In a drone's retracting leg, a crank and link hold the leg down. One part must fix the crank's axis to the leg's pivot, so that landing loads bypass the servo. Datum: the pivot's axis, x outward, z up.

- Leg pin: 8 mm, at 0, 0.
- Crank: 20 mm journal at 46.8, 38.6, in a bush 23 mm outside and 10 mm long.
- A 6 mm steel pin at 33.9, 53.9 stops the crank. An M8 ball plunger sits at 29.4, 44.9.
- Servo screws: M3, at x 11.9 and 61.4, z 33.6 and 43.6. They arrive through a sheet-metal cheek.
- Room between that cheek and the crank's web: 10.4 mm.
- Load along the link: 580 N standing, twice that in a hard landing.
- Needed: 400 a year.

What matters here is the distance between axes, so one flat piece of 6061-T6 carries them all, with pivot, bush seat and stop milled in one set-up.

It is 10 mm thick. That fills the bush's length and leaves 0.4 mm to the crank's web. A hard landing puts 1,160 N on the 20 x 10 mm bush, or 5.8 MPa on average; its edges see more, since the link lies beyond the crank's web. The stop pin is pressed into a 5.98 mm hole, and the plunger screws into an M8 thread beside it, so stop and detent keep their places relative to the crank.

The servo's four screws end in M3 threads in this plate and clamp it to the cheek, with no nuts to hold. The nearest thread leaves 2.5 mm of metal to the bush seat. A slot 30 x 18 mm between pivot and crank saves mass, with at least 7 mm left to either bore.

The part in CadQuery (millimetres):

```python
"""Crank bearer, lying flat: y here is the brief's z, and z runs from the cheek toward the crank's web."""

import math
import cadquery as cq

PIN_D = 6
DOWEL_PRESS = 0.02
LARGE_PLUNGER = (8, 16, 4.5, 1.5)
LEG_X = 104
LEG_Z = -123
LEG_RISE = 9
LEG_SWING = 85
PIVOT_D = 8
LEG_PIN_R = 24
LINK_L = 58
CRANK_L = LEG_PIN_R * math.sin(math.radians(LEG_SWING / 2))
CRANK_UP = 90 + LEG_RISE - LEG_SWING / 2  # both dead centres lie on this line
CRANK_TURN = 184
CRANK_TAIL = 20
TAIL_ANGLE = 85
TAIL_W = 6
TAIL_DETENT = (18, 4.05)
JOURNAL_SEAT = 23
BEARER_PLAN = [(-9, 1), (-5, -9), (7, -9), (67, 26.5), (67, 49), (52, 59.5), (29, 59.5), (6.5, 47)]  # from the leg's pivot
BEARER_T, BEARER_SLOT = 10, ((20, 17), 30, 18, 40)
SERVO_MID = -10.1
SERVO_HOLES = (49.5, 10)


def turned(point, angle):
    c, s = math.cos(math.radians(angle)), math.sin(math.radians(angle))
    return point[0] * c - point[1] * s, point[0] * s + point[1] * c


def step_from(point, length, angle):
    dx, dy = turned((length, 0), angle)
    return point[0] + dx, point[1] + dy


LEG_PIN = step_from((LEG_X, LEG_Z), LEG_PIN_R, LEG_RISE)
CRANK_AT = step_from(LEG_PIN, LINK_L - CRANK_L, CRANK_UP)
CRANK_STOP = step_from(CRANK_AT, CRANK_TAIL, CRANK_UP - CRANK_TURN - TAIL_ANGLE - 2 * math.degrees(math.asin((TAIL_W + PIN_D + 0.14) / 4 / CRANK_TAIL)))
CRANK_DETENT = tuple(c + d for c, d in zip(CRANK_AT, turned(TAIL_DETENT, CRANK_UP - CRANK_TURN - TAIL_ANGLE)))
SERVO_SCREWS = [(SERVO_MID + i * SERVO_HOLES[0] / 2, j * SERVO_HOLES[1] / 2) for i in (-1, 1) for j in (-1, 1)]
CHEEK_SCREWS = [(CRANK_AT[0] + x, CRANK_AT[1] + z) for x, z in SERVO_SCREWS]
BEARER_SEAT, BEARER_STOP, BEARER_DETENT, *BEARER_SCREWS = [(x - LEG_X, z - LEG_Z) for x, z in (CRANK_AT, CRANK_STOP, CRANK_DETENT, *CHEEK_SCREWS)]


def plate(corners, radius, thickness, holes):
    """A flat piece on z = 0; holes: diameter and places."""
    flat = cq.Workplane("XY").polyline(corners).close().extrude(thickness).edges("|Z").fillet(radius)
    for d, places in holes:
        flat = flat.pushPoints(places).circle(d / 2).cutBlind(thickness)
    return flat


middle, length, width, angle = BEARER_SLOT
holes = [(PIVOT_D, [(0, 0)]), (JOURNAL_SEAT, [BEARER_SEAT]), (PIN_D - DOWEL_PRESS, [BEARER_STOP]), (3, BEARER_SCREWS), (LARGE_PLUNGER[0], [BEARER_DETENT])]

result = (
    plate(BEARER_PLAN, 5, BEARER_T, holes)
    .pushPoints([middle])
    .slot2D(length, width, angle)
    .cutBlind(BEARER_T)
)
```
